- Job: the pivot of a soccer robot's kicking lever, carried between two swinging links.
- Lever: two sides with pressed-in bronze bushes, 8 mm bore and 6 mm long. The lever's outer faces stand at ±39.5 mm from the middle.
- Links: steel, 2.5 mm thick, one outside each lever side, each with a 4.5 mm hole for an M4 × 10 button screw. They must be held firmly without pinching the lever.
- Motion: the lever turns 29° on this part at every kick.
- Load: about 240 N in a steady push, and roughly 1 kN as a missed kick is stopped, shared by both sides.
- Sweat, dust and bare hands; no paint on the running surface.
- 30 a year.

The links must clamp against the shaft's ends and leave the lever free, so the shaft is 80 mm long, 0.5 mm more than the lever on each side. An M4 thread 9 mm deep in each end takes the screw, which enters 7.5 mm.

The diameter is 7.95 mm, for 0.05 mm of play in the bushes. At 1 kN each side carries 500 N. The bush's middle lies 4.75 mm inside the link's, so the shaft bends with 2.4 N m, or 51 MPa where the thread hollows it. The bushes see 500 / (8 × 6) = 10 MPa. One straight diameter is enough, with no shoulders to machine.

Stainless 303 needs no coating that would wear off under the bushes, and it turns and taps easily. The shaft is turned between collet and centre, because it is ten times as long as it is thick. A small chamfer at one end helps it through the bushes.

CAD program (build123d, mm):

```python
"""Fulcrum shaft, drawn along z from one end at z = 0; the lever's middle is at z = 40."""

import math
from build123d import *

PITCH = {3: 0.5, 4: 0.7, 5: 0.8, 6: 1, 8: 1.25, 10: 1}  # M10 is a fine thread; this shaft uses only M4
FULCRUM_THREAD = 9
SHAFT_D = 8
SHAFT_HALF = 40
DOWN = (0, 0, -1)
AFT = (0, 1, 0)
LEFT = (1, 0, 0)
ON_BASE = (Align.CENTER, Align.CENTER, Align.MIN)
HANGING = (Align.CENTER, Align.CENTER, Align.MAX)


def facing(at, way):
    return Location(Plane(at, x_dir=AFT if abs(way[0]) > 0.9 else LEFT, z_dir=way))


def behind(places, depth):
    """The same places, moved down by depth and turned to face into the work; the drill's points start there."""
    return [p * Pos(0, 0, -depth) * Rot(180, 0, 0) for p in places]


def outline(corners):
    """A face through corners (x, y), or (x, y, radius) where the corner is rounded."""
    runs = []
    for before, corner, after in zip(corners[-1:] + corners[:-1], corners, corners[1:] + corners[:1]):
        tip, radius = Vector(corner[:2]), corner[2] if len(corner) > 2 else 0
        back, on = (Vector(before[:2]) - tip).normalized(), (Vector(after[:2]) - tip).normalized()
        half = math.acos(back.dot(on)) / 2
        reach = radius / math.tan(half)
        crown = tip + (back + on).normalized() * (radius / math.sin(half) - radius) if radius else None
        runs.append((tip + back * reach, crown, tip + on * reach))
    edges = []
    for (start, crown, end), following in zip(runs, runs[1:] + runs[:1]):
        if crown is not None:
            edges.append(Edge.make_three_point_arc(start, crown, end))
        if (following[0] - end).length > 1e-6:
            edges.append(Edge.make_line(end, following[0]))
    face = Face(Wire(edges))
    return face if face.normal_at().Z > 0 else -face


def turned(profile):
    """The half section of a round piece from its corners (diameter, z) or (diameter, z, radius)."""
    return Plane.XZ * outline([(c[0] / 2, *c[1:]) for c in profile])


def holes(places, d, depth, home=Location()):
    with Locations(*[home.inverse() * p for p in places]):
        Cylinder(d / 2, depth, align=HANGING, mode=Mode.SUBTRACT)


def drilled(places, d, depth, home=Location()):
    """Blind holes that end in the drill's point."""
    holes(places, d, depth, home)
    with Locations(*[home.inverse() * p for p in behind(places, depth)]):
        Cone(d / 2, 0, 0.3 * d, align=ON_BASE, mode=Mode.SUBTRACT)


def tapped(places, size, depth, home=Location()):
    """Blind threads, drilled three pitches deeper."""
    holes(places, size, depth, home)
    drilled(places, round(size - PITCH[size], 1), depth + 3 * PITCH[size], home)


def pin_profile(d, length):
    return [(d - 0.6, length), (d, length - 0.3), (d, 0)]


FULCRUM_OUTSIDE = pin_profile(SHAFT_D - 0.05, 2 * SHAFT_HALF)

with BuildPart() as shaft:
    revolve(turned([(0, 2 * SHAFT_HALF)] + FULCRUM_OUTSIDE + [(0, 0)]), Axis.Z)
    tapped([Pos(0, 0, 2 * SHAFT_HALF), facing((0, 0, 0), DOWN)], 4, FULCRUM_THREAD)

result = shaft.part
```
